A two-legged robot of about 1.5 kg walks and hops on flat soles. Its ankles keep the sole level but have no motor, so the foot itself must give the balance. Left and right are needed, two feet a year, preferably from one drawing.

Datum: point below the ankle axis, at the leg's middle.
- Support the weight anywhere from 60 mm ahead to 80 mm behind, and from 23 mm inward to 55 mm outward.
- The other foot stands alongside: nothing more than 30 mm inward.
- The ankle bracket's flat base, 26 mm wide, sits on top from 8 mm ahead to 40 mm behind. It has 3.4 mm holes 9 and 24 mm behind, 6 mm to each side.
- Nothing may stand out below the sole.
- A bad landing puts 42 N on the toe or heel edge alone.

The support area asks for a big foot and a hopping leg for a light one, so it is an open frame: 90 x 159 mm, 2 mm thick, with a crossbar and a diamond of slim braces. Being flat, it is laser cut and can be turned over for the other side.

The toe landing sizes the inner rail. The toe edge lies about 60 mm ahead of the bracket, so the moment there is 42 x 60 = 2.5 N m. Two plain 7.5 mm rails sharing it evenly would see about 250 MPa, close to the yield of 6061-T6. I widen the inner rail to 28 mm ahead of the ankle, which brings it to at most 135 MPa even if it works alone. Behind the bracket it starts 30 mm wide.

The bracket is held on self-clinching M3 studs, whose heads lie flush in the sole. They need a sheet that grips them, hence 6061-T6 and reamed holes.

The model, in FreeCAD:

```python
"""Foot. An open frame with a diamond of braces; the right foot is the left one turned over.

This is the left foot, its toe toward -y, its inner side toward -x and its sole on z = 0.
The origin is the middle of the plate; the brief's datum, below the ankle, lies at x = -19, y = -11.1.
"""

import FreeCAD as App
import Part
from FreeCAD import Vector
from math import cos, radians, sin

THIN = 1.5
THICK = 2
M3 = 3
SERVO_HALF = 14.5
CHEEK_PLAY = 0.1  # on each side of a servo in the leg's other brackets; the ankle bracket is as wide as they are
CHEEK_IN = SERVO_HALF + CHEEK_PLAY
LEG_X, HIP_Y = 32, 20
THIGH = 73
SHIN = 95
SHIN_DIP = 3
KNEE_Y = HIP_Y - THIGH
ANKLE_Y = KNEE_Y + SHIN * cos(radians(SHIN_DIP))
FOOT_WIDTH, FOOT_LENGTH, FOOT_X, FOOT_Y = 90, 159, 51, 53
FOOT_RAIL, FOOT_BAR, FOOT_PAD, FOOT_BRACE, BRACE_ANGLE = 7.5, 9.5, 20, 3.5, 55
FOOT_SPINE = 28  # width of the inner rail ahead of the ankle
ANKLE_STUDS = [(u, v) for u in (9, 24) for v in (-6, 6)]  # behind and beside the ankle


def outline(*points):
    """A plate with a polygon as its outline."""
    corner = [Vector(px, py, 0) for px, py in points]
    return Part.Face(Part.makePolygon(corner + corner[:1])).extrude(Vector(0, 0, THICK))


def upright(shape):
    """The edges of a plate that run through its thickness."""
    return [e for e in shape.Edges if e.BoundBox.ZLength > THICK / 2]


def corners(shape):
    """The sharp corners of a plate."""

    def sharp(edge):
        a, b = [f.normalAt(*f.Surface.parameter(edge.CenterOfMass))
                for f in shape.Faces if any(edge.isSame(e) for e in f.Edges)]
        return a.cross(b).Length > 0.01

    return [e for e in upright(shape) if sharp(e)]


def rectangle(width, length, centre=(0, 0), r=0):
    """A rectangular plate about its centre, its corners rounded by r."""
    box = Part.makeBox(width, length, THICK, Vector(centre[0] - width / 2, centre[1] - length / 2, 0))
    return box.makeFillet(r, upright(box)) if r else box


def holes(d, *centres):
    return [Part.makeCylinder(d / 2, THICK, Vector(cx, cy, 0)) for cx, cy in centres]


def slot(length, width, centre, angle=0):
    r = width / 2
    h = length / 2 - r
    wire = Part.Wire([
        Part.LineSegment(Vector(-h, -r, 0), Vector(h, -r, 0)).toShape(),
        Part.Arc(Vector(h, -r, 0), Vector(h + r, 0, 0), Vector(h, r, 0)).toShape(),
        Part.LineSegment(Vector(h, r, 0), Vector(-h, r, 0)).toShape(),
        Part.Arc(Vector(-h, r, 0), Vector(-h - r, 0, 0), Vector(-h, -r, 0)).toShape(),
    ])
    body = Part.Face(wire).extrude(Vector(0, 0, THICK))
    place = App.Placement(Vector(centre[0], centre[1], 0), App.Rotation(Vector(0, 0, 1), angle))
    return body.transformed(place.toMatrix())


x, y = FOOT_WIDTH / 2, FOOT_LENGTH / 2
inner_x, inner_y = x - FOOT_RAIL, y - FOOT_BAR
ankle_x, ankle_y, seat = LEG_X - FOOT_X, ANKLE_Y - FOOT_Y, LEG_X + CHEEK_IN - THIN - FOOT_X
brace, pad = (14.5, 37.5), y - FOOT_PAD + 2  # a brace's middle; where the inner rail's taper ends, 3 mm into a corner pad
quarters = ((1, 1), (1, -1), (-1, 1), (-1, -1))

frame = rectangle(FOOT_WIDTH, FOOT_LENGTH, r=8).cut(rectangle(2 * inner_x, 2 * inner_y))
parts = [rectangle(FOOT_WIDTH, FOOT_BAR)]
for sx, sy in quarters:
    parts.append(rectangle(FOOT_PAD, FOOT_PAD, (sx * (x - FOOT_PAD / 2 - 1), sy * (y - FOOT_PAD / 2 - 1)), 6))
for sx, sy in quarters:
    parts.append(slot(2 * brace[1] / sin(radians(BRACE_ANGLE)) + FOOT_BRACE, FOOT_BRACE,
                      (sx * brace[0], sy * brace[1]), -sx * sy * BRACE_ANGLE))
# The inner rail widens to the seat of the ankle bracket, for a landing on toe or heel
parts.append(outline((1 - x, -pad), (2 - inner_x, -pad), (FOOT_SPINE - x, -brace[1] + 1), (FOOT_SPINE - x, ankle_y - 14),
                     (seat, ankle_y), (seat, ankle_y + 34), (FOOT_SPINE - x + 2, ankle_y + 44),
                     (FOOT_SPINE - x + 2, brace[1] + 2), (2 - inner_x, pad), (1 - x, pad)))
parts.append(slot(24, 15, (-2, 21), 30))
foot = frame.multiFuse(parts).removeSplitter().Solids[0]
foot = foot.makeFillet(1, corners(foot))

cuts = holes(4, (2, 23))
cuts.append(slot(30, 8, (ankle_x - 18, ankle_y + 16), 90))
cuts += holes(5, *[(sx * (x - FOOT_PAD / 2), sy * (y - FOOT_PAD / 2)) for sx, sy in quarters])
cuts += holes(M3, *[(ankle_x + v, ankle_y + u) for u, v in ANKLE_STUDS])
foot = foot.cut(cuts)

result = foot
Part.show(result)
```
